A robot's head tilts between two feet on a turntable, and a microswitch on each foot marks one end of the travel. This part mounts the switch so that it can be set. Sizes in mm: x back from the tilt axis, y up from the turntable.

- The foot's flat inner face has M2 threads at x 16 and 25, y 5.1.
- Switch: 5.8 thick, two holes 6.5 apart, centred at x 1.9, y 5.1, held by M2 x 8 screws.
- Setting range, up and down: 0.8 for the switch's scatter and 0.2 for its cam.
- Nothing may stand out of the back, which slides on the foot.
- It must suit the left and the right foot.
- Load: a switch lever's force. 200 a year.

The setting needs 1.0 mm each way. Two upright slots, 4.6 x 2.2, give the M2 screws 1.3. The plate is 7.6 high, so at the lowest setting it just reaches the turntable, and 1.5 mm webs remain at the slots' ends. They are thin, but they carry only a lever's force.

The plate is 33 long, from 4.5 ahead of the tilt axis to 28.5 behind it, which takes in the switch's holes and both slots. At 2.5 thick, S235 holds six turns of M2 thread. The switch's screws enter it by 8 - 5.8 = 2.2 mm and stay below the back.

Threads and slots go right through and lie on the plate's centre line, so turning it over makes it fit the other foot. It is laser-cut, drilled and tapped in a jig, and zinc plated.

CAD program (OpenSCAD, mm):

```openscad
// Switch plate. It carries a tilt switch, and slides up and down on the foot's inner face; x and y are the foot's.

$fn = 96;
eps = 0.01;

TILT_SWITCH_AT = [1.9, 5.1];  // set in its plate's slots, each switch opens at its end of the tilt, and has travel left at the hard stop

// the switch's plate
CARRIER_FROM = -4.5;
CARRIER_TO = 28.5;
CARRIER_H = 7.6;
CARRIER_T = 2.5;
CARRIER_R = 1;

CARRIER_SCREWS = [16, 25];
CARRIER_SLOT = [4.6, 2.2];  // upright slots: 1.3 each way, against 0.8 for the switch's scatter and 0.2 for the cam's
SMALL_PITCH = 6.5;
SMALL_HOLES = [for (end = [-1, 1]) [TILT_SWITCH_AT[0] + end * SMALL_PITCH / 2, TILT_SWITCH_AT[1]]];
CARRIER_HOLES = [for (x = CARRIER_SCREWS) [x, TILT_SWITCH_AT[1]]];

module upright_slot(size) {
    hull()
        for (end = [-1, 1])
            translate([0, end * (size[0] - size[1]) / 2])
                circle(d = size[1]);
}

module carrier_outline() {
    difference() {
        translate([CARRIER_FROM, TILT_SWITCH_AT[1] - CARRIER_H / 2])
            offset(r = CARRIER_R)
                offset(delta = -CARRIER_R)
                    square([CARRIER_TO - CARRIER_FROM, CARRIER_H]);
        for (at = CARRIER_HOLES)
            translate(at)
                upright_slot(CARRIER_SLOT);
    }
}

difference() {
    linear_extrude(CARRIER_T)
        carrier_outline();
    for (at = SMALL_HOLES)
        translate([at[0], at[1], -eps])
            cylinder(h = CARRIER_T + 2 * eps, d = 2);
}
```
